A rover wheel runs on two sealed 6800 bearings, 10 x 19 x 5 mm. Your part carries their outer rings and plugs into the drive from outside the body.

Zero is the inner face of the inner bearing, counting outward. The bearings lie at 0 to 5 and 8.5 to 13.5 mm. A cup with a 24 mm bore receives the part; its step at 0 stops the inner bearing's outer ring. Screws, M3, come radially through the cup's 1 mm wall at 6.75 mm, 60 degrees apart. The end plate's outer face is at 15.7 mm, and its hole is 24.2 mm. A 12 mm hub neck turns inside from 13.5 mm outward, with a felt ring round it, 17.4 mm outside and 1.5 mm thick.

A landing puts 160 N on the outer bearing and 130 N on the inner. Fine sand lies outside. Ten a year.

The two races must sit in line, so I turn the part from 6061 and bore one seat for both, 19.01 mm by 13.5 mm deep, in a single chucking. The outside, 23.97 mm, is cut in the same setup and slides into the cup with 0.03 mm of play.

A shoulder ends the seat, so the races are shut between it and the cup's step. Beyond it a 17 mm recess squeezes the felt against the neck, and a 1 mm lip with a 12.6 mm bore keeps the felt in, 0.3 mm clear of the neck.

The wall over the bearings is 2.5 mm. Its two M3 threads lie at 6.75 mm, in the middle of the 3.5 mm gap between the races, so a screw that comes through touches neither. The part is 16 mm long and stands 0.3 mm proud of the end plate, which brings its outer chamfer clear of the hole.

CAD program (FreeCAD, mm):

```python
"""Bearing housing. The outer rings are shut between its shoulder and the step of the cup."""

import FreeCAD as App
import Part
from FreeCAD import Vector

M3 = 3
BEARING_D = 19
BEARING_W = 5
BEARING_GAP = 3.5
PAIR_L = 2 * BEARING_W + BEARING_GAP
SEAT_D = BEARING_D + 0.01
HOUSING_D = 24
HOUSING_PLAY = 0.03
HOUSING_WALL = 1
HOUSING_BORE = 12.6
FELT_D = 17
FELT_T = 1.5
HOUSING_L = PAIR_L + FELT_T + HOUSING_WALL
HOUSING_SCREW_ANGLES = (60, 120)
LEAD_IN = 0.3


def turned(outline):
    """Half section of a turned piece from (radius, z) or (radius, z, chamfer) corners."""
    points = []
    for i, (r, z, *size) in enumerate(outline):
        corner = Vector(r, 0, z)
        if size:
            for near in (outline[i - 1], outline[(i + 1) % len(outline)]):
                along = Vector(near[0], 0, near[1]) - corner
                along.normalize()
                points.append(corner + along * size[0])
        else:
            points.append(corner)
    return Part.Face(Part.makePolygon(points + [points[0]]))


def across(diameter, z):
    """The places of the housing's cross screws on a barrel."""
    side = App.Placement(Vector(diameter / 2, 0, z + PAIR_L / 2), App.Rotation(Vector(0, 1, 0), 90))
    return [App.Placement(Vector(0, 0, 0), App.Rotation(Vector(0, 0, 1), angle)) * side for angle in HOUSING_SCREW_ANGLES]


outer = (HOUSING_D - HOUSING_PLAY) / 2
housing = turned([
    (SEAT_D / 2, 0, LEAD_IN), (outer, 0, 2 * LEAD_IN), (outer, HOUSING_L, LEAD_IN), (HOUSING_BORE / 2, HOUSING_L, LEAD_IN),
    (HOUSING_BORE / 2, PAIR_L + FELT_T), (FELT_D / 2, PAIR_L + FELT_T), (FELT_D / 2, PAIR_L), (SEAT_D / 2, PAIR_L),
]).revolve(Vector(0, 0, 0), Vector(0, 0, 1), 360)
hole = Part.makeCylinder(M3 / 2, HOUSING_D / 4, Vector(0, 0, 0), Vector(0, 0, -1))
for place in across(HOUSING_D, 0):
    housing = housing.cut(hole.transformed(place.toMatrix()))

result = housing
Part.show(result)
```
